The outer terminal of a sealed diode is a copper post, which tends to pull away from glass as it cools; this part joins the two gas-tight. From the mounting face, a glass ring with a 3.1 mm hole and 9 ppm/K of expansion fills 8.5 to 10.7 mm, the post's lower end, 3.1 mm across with a 2.2 mm bore, stands at 11.2 mm, and a live 2 mm lead passes up the middle without needing contact. Sideways load is 20 N at 23 mm height; a steel rim of opposite polarity begins 5.25 mm from the axis and must stay 3 mm away through air, and 300,000 a year pass through the glass furnace at 980 °C.

The part seals and carries no current, so conductivity doesn't matter; the bond to glass does. Kovar oxidises to a film that glass wets, and it shrinks less than the glass, which therefore grips it all round. Lengthwise the same mismatch is a fault: it leaves an estimated 90 MPa of tension in the glass. A nickel-iron near 9 ppm/K should replace it before release.

In the glass it is 3.1 mm outside and 2.4 mm inside, 0.2 mm clear of the lead. Just above the glass, 20 N × 12.3 mm bends it to 130 MPa.

Above 10.8 mm it flares to a cup 3.8 mm across. The post stands on the cup's floor, 0.5 mm above the glass, so its shrinkage doesn't pull on the seal. The 3.2 mm bore leaves 0.05 mm a side for braze over a 0.9 mm lap. The cup stays 3.4 mm from the rim. It is upset from wire and hollowed from both ends.

The model, in build123d:

```python
"""Terminal tube. Heights count from the seat."""

from build123d import *

CAP_TOP_Z = 10.9
GLASS_T = 2.2
LEAD_IN = 0.2
GLASS_Z = CAP_TOP_Z - LEAD_IN - GLASS_T
POST_D = 3.1
POST_Z = 11.2
TUBE_D, TUBE_BORE, TUBE_Z = 3.1, 2.4, GLASS_Z
CUP_D, CUP_L, FLARE_Z = 3.8, 0.9, 10.8
CUP_BORE = POST_D + 0.1  # braze gap

with BuildPart() as tube:
    with BuildSketch(Plane.XZ):
        Polygon((TUBE_BORE / 2, TUBE_Z), (TUBE_D / 2, TUBE_Z), (TUBE_D / 2, FLARE_Z), (CUP_D / 2, POST_Z), (CUP_D / 2, POST_Z + CUP_L),
                (CUP_BORE / 2, POST_Z + CUP_L), (CUP_BORE / 2, POST_Z), (TUBE_BORE / 2, POST_Z), align=None)
    revolve(axis=Axis.Z)

result = tube.part
```
